A person draws a 22 kg battery cartridge out of its bay by this handle. It sits on a flat steel plate, 1.2 mm thick, with four 4.1 mm holes at 86.6 mm centres across and 13 mm centres in height. Between the hole pairs the plate has a recess 9 mm deep, 69 mm wide at the face and 51 mm at the floor before its edges are rounded, and fingers enter it from above. They need at least 18 mm behind the grip, and no sharp edge. A door closes 22 mm in front of the plate. The handle must take a straight pull of 350 N without a set, and hold 875 N, after which it may stay bent. The room is dry, and 20,000 handles are needed each year.

With 22 mm to the door and a 9 mm recess, a low bridge on two feet fits. I make it from 2 mm cold-forming strip S355MC, because its strength comes with tight bends. It is pierced, embossed and hemmed in a progressive die, formed on a multi-slide and zinc-plated.

The bar is 22 mm wide, and both long edges are rolled back into open hems that round the grip and stiffen it. They make it 7.2 mm thick. Its front stands 18.2 mm off the plate, plus a 0.5 mm embossed panel, which leaves 20 mm over the recess floor. Toward the legs the recess gets shallower: hems that ran on to the corner bends, 31.9 mm from the middle of the bar, would leave only 13.6 mm (11 + 2.6), short of the 18 mm asked. So they end 27.5 mm from the middle: that leaves 18 mm (11 + 7) behind their ends, and at least 18.8 mm (16.2 + 2.6) behind the bare strip from there to the corner bends. The cut edges that fingers reach, the hems' ends among them, are to be rounded; the model still has them square.

Past the hems the strip narrows to 14.5 mm. Taking the bar as built in, 350 N x 69 mm / 12 over 9.7 mm³ gives 208 MPa at the corners, against a yield of 355; the feet bend too and are to be tested. At 875 N they yield and bend, which the brief allows. Each foot is 23.5 mm high and has two 4.4 mm holes.

The part in FreeCAD (millimetres):

```python
"""Handle."""

import math

import FreeCAD as App
import Part
from FreeCAD import Vector

GAP = 0.4
RECESS_DEPTH = 9
HANDLE_T = 2
HANDLE_R = 1.6
SPAN = 71
FINGER = 20
BAR_W, LEG_W, FOOT, PANEL, PANEL_H = 22, 14.5, (11.5, 23.5), (58.5, 9.5), 0.5
HEM, HEM_R = 8, HANDLE_R  # an open hem, as the strong strip cracks in a tighter one
HEM_END = 27.5  # from the bar's middle; further out the recess is too shallow for fingers behind a hem
STAND = FINGER - RECESS_DEPTH + 2 * (HANDLE_T + HEM_R)
HANDLE_RIVET_D, HANDLE_HOLES = 4, [(x, z) for x in (-43.3, 43.3) for z in (-6.5, 6.5)]

t, leg, toe = HANDLE_T, SPAN / 2, SPAN / 2 + HANDLE_R + FOOT[0]
bar, edge = leg - t - HANDLE_R, BAR_W / 2 - t - HEM_R


def line(a, b):
    return Part.LineSegment(a, b).toShape()


def bend(a, corner, b):
    """Quarter arc from a to b, rounding the corner."""
    centre = a + b - corner
    middle = centre + (corner - centre) * math.sqrt(0.5)
    return Part.Arc(a, middle, b).toShape()


def rounded_plate(length, width, height, radius, x, z):
    """Plate centred on (x, 0), its bottom at z, with rounded corners."""
    plate = Part.makeBox(length, width, height, Vector(x - length / 2, -width / 2, z))
    corners = [e for e in plate.Edges if e.BoundBox.ZLength > height / 2]
    return plate.makeFillet(radius, corners)


def slot(radius):
    """Solid slot along the bar, its round ends at the bar's edges."""
    x, z = -HEM_END, STAND - t - HEM_R
    a, b = Vector(x, -edge, z - radius), Vector(x, edge, z - radius)
    c, d = Vector(x, edge, z + radius), Vector(x, -edge, z + radius)
    wire = Part.Wire([
        line(a, b),
        Part.Arc(b, Vector(x, edge + radius, z), c).toShape(),
        line(c, d),
        Part.Arc(d, Vector(x, -edge - radius, z), a).toShape(),
    ])
    return Part.Face(wire).extrude(Vector(2 * HEM_END, 0, 0))


def at(x, z):
    return Vector(x, -LEG_W / 2, z)


profile = Part.Wire([
    line(at(toe, t), at(leg + HANDLE_R, t)),
    bend(at(leg + HANDLE_R, t), at(leg, t), at(leg, t + HANDLE_R)),
    line(at(leg, t + HANDLE_R), at(leg, STAND - t - HANDLE_R)),
    bend(at(leg, STAND - t - HANDLE_R), at(leg, STAND), at(bar, STAND)),
    line(at(bar, STAND), at(0, STAND)),
    line(at(0, STAND), at(0, STAND - t)),
    line(at(0, STAND - t), at(bar, STAND - t)),
    bend(at(bar, STAND - t), at(leg - t, STAND - t), at(leg - t, STAND - t - HANDLE_R)),
    line(at(leg - t, STAND - t - HANDLE_R), at(leg - t, t + HANDLE_R)),
    bend(at(leg - t, t + HANDLE_R), at(leg - t, 0), at(leg + HANDLE_R, 0)),
    line(at(leg + HANDLE_R, 0), at(toe, 0)),
    line(at(toe, 0), at(toe, t)),
])
half = Part.Face(profile).extrude(Vector(0, LEG_W, 0))
bridge = half.fuse(half.mirror(Vector(0, 0, 0), Vector(1, 0, 0)))

feet = [
    rounded_plate(FOOT[0], FOOT[1], t, HANDLE_R, x, 0)
    for x in (toe - FOOT[0] / 2, FOOT[0] / 2 - toe)
]

# the bar's edges are hemmed for the fingers
opening = Part.makeBox(
    2 * bar, BAR_W - 2 * HEM, STAND - t, Vector(-bar, -(BAR_W - 2 * HEM) / 2, 0)
)
grip = slot(t + HEM_R).cut(slot(HEM_R)).cut(opening)

# embossed panel, with a straight base below z = 0 under its sloped rim
panel = rounded_plate(
    PANEL[0] + 2 * PANEL_H, PANEL[1] + 2 * PANEL_H, 2 * PANEL_H, 1 + PANEL_H, 0, -PANEL_H
)
panel = panel.makeChamfer(PANEL_H, [e for e in panel.Edges if e.BoundBox.ZMin > 0])

rivet_holes = [
    Part.makeCylinder((HANDLE_RIVET_D + GAP) / 2, t, Vector(x, y, 0))
    for x, y in HANDLE_HOLES
]

handle = bridge.multiFuse(feet + [grip, panel.translated(Vector(0, 0, STAND))])
handle = handle.cut(panel.translated(Vector(0, 0, STAND - t)))
for hole in rivet_holes:
    handle = handle.cut(hole)

result = handle.removeSplitter()
Part.show(result)
```
